The rear half of a small robot's right forearm covers the elbow servo and steadies the hand, which carries up to 50 g at 99 mm below the elbow. From the elbow axis, with x outward, y rearward and z up, the servo's back is at y = 12.5, with M2 threads at x = ±9, z = -13 and -27 and an 8 mm boss reaching y = 15; a bracket cheek swings past at y = 16, and the upper arm leaves a hollow of 17 mm radius round the elbow for a fold of 100° inward. The front half meets it at y = 0 with 4.4 mm screw bosses at x = -11, z = -44 and x = -1.2, z = -52, the hand's 17 mm wide tang lies between x = 4 and 6 up to z = -37.5, with ribs to x = 10.5 at the wrist, and wires enter over the elbow's inner side; 1,000 a year.

The toy adds only 0.05 × 9.81 × 0.099 = 0.05 N m, so the shell is sized by fit rather than strength: ABS, moulded, 1.8 mm thick, with 1.5° of draft from the seam.

Its back lies at y = 15, flush with the servo's boss and 1 mm clear of the cheek. The boss stands in an 8.3 mm hole. The elbow end is rounded at 15.5 mm, which leaves 1.5 mm in the upper arm's hollow.

Four small pads bridge the gap to the servo. Two M2 screws at z = -27 hold the shell to it, with 2 mm of plastic under their heads. Two screw towers run forward to 0.8 mm past the seam, and their tapered recesses centre the front half's bosses.

The openings for the tang and the wires are open to the seam, so they need no slides. A bulkhead at z = -39.5 supports the tang's upper end.

The part in FreeCAD (millimetres):

```python
"""Right forearm rear. It is drawn with x outward and mirrored at the end, so that in the result outward is -x."""

import math
import FreeCAD as App
import Part
from FreeCAD import Vector

WALL = 2.0  # plastic under the heads of the servo's screws
THIN = 1.8  # arm shells
DRAFT = 1.5
SHUT_OFF = 3.5  # lean of an opening's sides where cavity and core shut on each other
BOTH = (1, -1)
FORE_ROUND, FORE_FLARE = 15.5, 6  # radius at the elbow, and the angle at which the sides open from it
FORE_OUTLINE = ((-18.5, -27.7, 80), (-17.5, -59, 4), (17.5, -66.5, 5), (18.5, -27.7, 80))  # from the elbow axis
FORE_HALF, FORE_EDGE = 15, 3
HAND_SEAM = 6
HAND_PLATE = 2
CLEAR = {2: 2.2, 2.2: 2.4, 2.6: 2.9}
COUNTERBORE = {2: 4.6, 2.2: 4.8, 2.6: 5.5}
TOWER_WALL, TOWER_FLOOR, SPIGOT = 1.2, 1.7, 0.8
SERVO_FACE = 12.5
IDLER_D = 8
FACE_HOLES, FACE_PITCH = (13, 27), 9  # M2, in both faces
FORE_SCREWS = [(-11, -44), (-1.2, -52)]
TANG_HALF = 8.5
TANG_TOP = -37.5
TANG_RIB = 4.5
Y = Vector(0, 1, 0)
LEVEL = App.Placement()
FRONT = App.Placement(Vector(0, 0, 0), App.Rotation(Vector(1, 0, 0), 90))  # a sketch in x and z, drawn out toward -y


def tan(degrees):
    return math.tan(math.radians(degrees))


def rounded(corners, plane, height, inset=0.0):
    """The wire inside convex corners (u, v, radius), moved in by inset, at a height over the plane."""
    spots = [Vector(u, v, height) for u, v, _ in corners]
    ends, edges = [], []
    for k, (_, _, r) in enumerate(corners):
        back = (spots[k - 1] - spots[k]).normalize()
        on = (spots[(k + 1) % len(spots)] - spots[k]).normalize()
        half, middle = back.getAngle(on) / 2, (back + on).normalize()
        tip = spots[k] + middle * (inset / math.sin(half))
        r = r - inset if r else 0
        points = (tip + back * (r / math.tan(half)), tip + middle * (r / math.sin(half) - r), tip + on * (r / math.tan(half)))
        ends.append([plane.multVec(p) for p in points])
    for (a, m, b), (following, _, _) in zip(ends, ends[1:] + ends[:1]):
        if (a - b).Length > 1e-6:
            edges.append(Part.Arc(a, m, b).toShape())
        edges.append(Part.LineSegment(b, following).toShape())
    return Part.Wire(edges)


def oblong(width, height, corner=0, u=0, v=0):
    return tuple((u + a * width / 2, v + b * height / 2, corner) for a, b in ((1, -1), (1, 1), (-1, 1), (-1, -1)))


def prism(corners, plane, start, end, inset=0.0, draft=0.0):
    """An outline drawn out from start to end along the plane's normal; draft narrows it toward end."""
    if draft:
        return Part.makeLoft([rounded(corners, plane, h, inset + abs(h - start) * tan(draft)) for h in (start, end)], True, True)
    way = plane.Rotation.multVec(Vector(0, 0, end - start))
    return Part.Face(rounded(corners, plane, start, inset)).extrude(way)


def dish(corners, depth, edge, inset=0.0):
    """A drafted body with a rounded far edge; with inset, the room inside it."""
    end = depth - inset
    body = prism(corners, FRONT, 0, -end, inset, DRAFT)
    return body.makeFillet(edge - inset, [e for e in body.Edges if e.CenterOfMass.y > end - 0.01])


def rod(at, way, d, length, draft=0.0):
    """A round pin from a point; draft widens it on its way."""
    if draft:
        return Part.makeCone(d / 2, d / 2 + length * tan(draft), length, at, way)
    return Part.makeCylinder(d / 2, length, at, way)


def nose(radius, slope):
    """Where two lines meet that leave a circle at this slope."""
    return radius / math.sin(math.radians(slope))


FORE_PROFILE = (*FORE_OUTLINE, (0, nose(FORE_ROUND, FORE_FLARE), FORE_ROUND))


def forearm_body(inset=0.0):
    return dish(FORE_PROFILE, FORE_HALF, FORE_EDGE, inset)


def tower(at, way, d, length, spigot=SPIGOT):
    return rod(at + way * spigot, way * -1, COUNTERBORE[d] + 2 * TOWER_WALL, length + spigot, 0.6)


def counterbore(at, way, d, length=62):
    return rod(at - way * TOWER_FLOOR, way * -1, COUNTERBORE[d], length, 0.6)


def tower_holes(at, way, d, spigot=SPIGOT):
    """Counterbore, hole, and the tapered recess that leads in and centres the other piece's boss."""
    return [counterbore(at, way, d), rod(at, way * -1, CLEAR[d], TOWER_FLOOR), rod(at, way, 2 * d + 0.2, spigot, 15)]


def rib(corners, plane, start, end):
    """Drawn from its free edge at start to its root at end."""
    return prism(corners, plane, start, end, 0, -0.6)


def forearm_notches():
    """Two that hold the hand's tang, and one for the lead from the upper arm; all open to the seam."""
    def notch(x0, x1, half, z0, z1, lean=0.2):
        return prism(((x0, -half, 0.5), (x1, -half, 0.5), (x1 + lean, 0, 0), (x1, half, 0.5), (x0, half, 0.5), (x0 - lean, 0, 0)), LEVEL, z0, z1)
    back, half = HAND_SEAM - HAND_PLATE - 0.1, TANG_HALF + 0.2
    return [
        notch(back, HAND_SEAM + TANG_RIB + 0.1, half, -70, -58, half * tan(SHUT_OFF)),
        notch(back, HAND_SEAM + 0.1, half, TANG_TOP - 4, TANG_TOP),
        prism(((-21, -9, 0), (7, 0, 0), (7, 20, 0), (-21, 20, 0)), FRONT, -3, 3),
    ]


def forearm_shell():
    screws = [Vector(x, 0, z) for x, z in FORE_SCREWS]

    solids = [tower(at, -Y, 2.2, FORE_HALF) for at in screws]
    solids += [rod(Vector(s * FACE_PITCH, SERVO_FACE, -h), Y, 5, 2) for s in BOTH for h in FACE_HOLES]  # pads for the servo
    solids.append(rib(oblong(12.5, 1.3, 0, HAND_SEAM - 0.8, TANG_TOP - 2), FRONT, -4, -FORE_HALF))  # bulkhead for the tang's end
    room = forearm_body(THIN).cut(solids)

    shell = forearm_body().cut([room, *forearm_notches(), rod(Vector(0, SERVO_FACE, 0), Y, IDLER_D + 0.3, 3)])
    shell = shell.fuse([tower(at, -Y, 2.2, 0) for at in screws]).removeSplitter()
    holes = [hole for at in screws for hole in tower_holes(at, -Y, 2.2)]
    holes += [rod(Vector(s * FACE_PITCH, SERVO_FACE + y, -FACE_HOLES[1]), Y, d, 3) for s in BOTH for y, d in ((0, CLEAR[2]), (WALL, COUNTERBORE[2]))]
    return shell.cut(holes).removeSplitter()


part = forearm_shell()

result = part.mirror(Vector(0, 0, 0), Vector(1, 0, 0))
Part.show(result)
```
